Through this ring a lever pushes and pulls a shaft that also turns.

- Shaft: 24 mm seat ending at a shoulder, the end of a 30 mm square; on the other side an M20×1 locknut, 32 mm across.
- Lever's roller: 22 mm in diameter and 12 wide, its axis square to the shaft and its middle 19 mm from the shoulder. It reaches in to 17.5 mm from the shaft's axis, its end pin to 17 mm, and out to 29.5 mm. The lever's flat face is 31 mm from the shaft's axis.
- The roller's axis drifts up to 6 mm sideways over the 60 mm stroke.
- Play between roller and ring: a few hundredths of a millimetre.
- Load: 1,400 N either way, while the shaft turns up to 180° past the roller.
- It is fitted through a 90 mm opening. Oil splash.
- 150 a year.

A ring groove lets the shaft turn freely while the roller holds it endwise. The groove is 22.02 mm wide, which leaves the roller 0.02 mm.

Line contact under 1,400 N calls for hard flanks, so the collar is turned from 16MnCr5, case-hardened, then ground in the bore and on both flanks.

The outside is 60 mm, just beyond the roller's reach and 1 mm short of the lever's face, and passes the 90 mm opening easily. The root is 31 mm, which leaves 1.5 mm under the roller's pin and 3.5 mm of wall over the seat. Each flange is 8 mm thick. If only 22 mm of its arc carries the load, 8 mm above the root, it bends to about 48 MPa; a 1.5 mm fillet eases the corner.

The width of 38 mm puts the groove's middle 19 mm from the shoulder, and the locknut clamps the collar there.

The part in CadQuery (millimetres):

```python
"""Collar, turned about z, with the middle of its groove at the origin; the shaft's shoulder is at z = 19."""

import cadquery as cq

ROLLER_D = 22
TRACK_W = ROLLER_D + 0.02  # 0.02 of play for the roller
COLLAR_D = 60
COLLAR_W = 38
COLLAR_ROOT = 31
COLLAR_FILLET = 1.5
COLLAR_BORE = 24
COLLAR_OUT = [(COLLAR_D - 2, -COLLAR_W / 2), (COLLAR_D, 1 - COLLAR_W / 2), (COLLAR_D, -TRACK_W / 2), (COLLAR_ROOT, -TRACK_W / 2)]
COLLAR_OUT += [(d, -z) for d, z in COLLAR_OUT[::-1]]


def section(outside, inside):
    """Half section of a turned piece from (diameter, z) points."""
    return cq.Workplane("XZ").polyline([(d / 2, z) for d, z in [*outside, *inside[::-1]]]).close()


def bore(d, z0, z1, edge=1):
    return [(d + 2 * edge, z0), (d, z0 + edge), (d, z1 - edge), (d + 2 * edge, z1)]


collar = (
    section(COLLAR_OUT, bore(COLLAR_BORE, -COLLAR_W / 2, COLLAR_W / 2, 0.5))
    .revolve(360, (0, 0, 0), (0, 1, 0))
    .edges("%CIRCLE")
    .filter(lambda e: abs(2 * e.radius() - COLLAR_ROOT) < 0.01)
    .fillet(COLLAR_FILLET)
)

result = collar
```
